- Cross wall between an inflated cloth wing and the upright fin on its tip. The fin gets all its air through it.
- Datum: the line where the first of seven wing webs meets it. The others follow every 165 mm aft.
- The wing section here is about 1,300 mm long and 200 mm thick, round at both ends, and begins about 165 mm ahead of the datum.
- Wing skins and fin face meet round its edge in a seam with 12 mm allowances.
- A web in the fin is sewn along the section's centre line from 20 to 1,090 mm aft, with a 12 mm allowance. It pulls outwards with 56 N per metre.
- Pressure is the same on both sides.
- Indoors, flame-retardant cloth. 20 a year.

With equal pressure on both faces, the rib carries no air load itself. It takes the fin web's pull, about 56 × 1.07 = 60 N in all, and hands it to the wing webs. It also ties the top and bottom of the wing's mouth together against the pull of the fin's face. That pull is pressure times radius: 400 Pa × 0.5 m = 200 N per metre, even if the face bulges as little as that. One layer of 0.25 mm coated polyester holds thousands of newtons per metre. It is laser-cut to the wing section and caught in the ring seam.

Seven Ø70 vents let air into the fin. They sit on the centre line midway between the wing webs, the first 82.5 mm ahead of the datum. That leaves 95 mm of whole cloth at each web, where the forces meet.

The fin web's allowance crosses six of the vents and covers about a fifth of each. I accept that, because moving them up or down would bring them close to the edge seam.

The bay behind the last web has no vent. The rib is only about 80 mm high there, too little for a Ø70 hole and a 12 mm seam.

The part in FreeCAD (millimetres):

```python
"""Tip rib. X runs aft, Y down and Z out to the fin; the brief's datum is the line X = 3520."""

import FreeCAD as App
import Part
from FreeCAD import Vector
from math import cos, pi, sin

CLOTH = 0.25  # flame-retardant polyurethane-coated polyester, 125 g/m2
RUN_OUT, FAR = 20, 6000  # length of the vents' cutters; size of the plane that cuts the wing
ROOT_Y = 1290
TIP_Y = 2595
WING = [(1060, 2000, 3430, 80), (1334, 2195, 3680, 125), (1608, 2395, 3940, 160), (1882, 2615, 4180, 170), (2156, 2865, 4395, 158), (2430, 3145, 4575, 130), (2704, 3510, 4700, 65)]
WING_TAPER, WING_FULLNESS = 0.25, 0.15
WEBS = {"Leading web": 90, "Front web": 100, "Front middle web": 100, "Middle web": 100, "Rear middle web": 100, "Rear web": 80, "Trailing web": 60}  # each with its vents' size
WEB_XS, WEB_PITCHES = (2340, 3520), (190, 165)  # the first web, and from one to the next, at root and tip
RIBS = {"root": (0, ROOT_Y, 90), "tip": (1, TIP_Y - CLOTH, 70)}  # which end, its place, and the vent in each bay


def aerofoil(y, front, back, half, count=24):
    """A blown-up wing section: both edges are round."""
    turns = [2 * pi * k / count + pi / 2 for k in range(count)]
    points = [Vector((front + back) / 2 + (back - front) / 2 * cos(t), y, half * sin(t) * (1 - WING_TAPER * cos(t) + WING_FULLNESS * cos(t) ** 2)) for t in turns]
    curve = Part.BSplineCurve()
    curve.interpolate(Points=points, PeriodicFlag=True, Parameters=[float(k) for k in range(count + 1)])
    return Part.Wire([curve.toShape()])


def wing_body(wall=0):
    slant = 1.3 * wall  # the wall of a swept edge, along X
    sections = [aerofoil(y, front + slant, back - slant, half - wall) for y, front, back, half in WING]
    return Part.makeLoft(sections, True, False, False, 8)


def rib_plane(name):
    return App.Placement(Vector(0, RIBS[name][1], 0), App.Rotation(Vector(1, 0, 0), -90))


name = "tip"

end, _, vent_d = RIBS[name]
vents = [WEB_XS[end] + (k - 0.5) * WEB_PITCHES[end] for k in range(len(WEBS))]
plane = rib_plane(name)
cutting_face = Part.makePlane(FAR, FAR, Vector(0, -FAR / 2, 0)).transformed(plane.toMatrix())
section = cutting_face.common(wing_body(CLOTH)).Faces[0].transformed(plane.inverse().toMatrix())
part = section.extrude(Vector(0, 0, CLOTH))
part = part.cut([Part.makeCylinder(vent_d / 2, RUN_OUT, Vector(x, 0, -RUN_OUT / 2)) for x in vents])

result = part
Part.show(result)
```
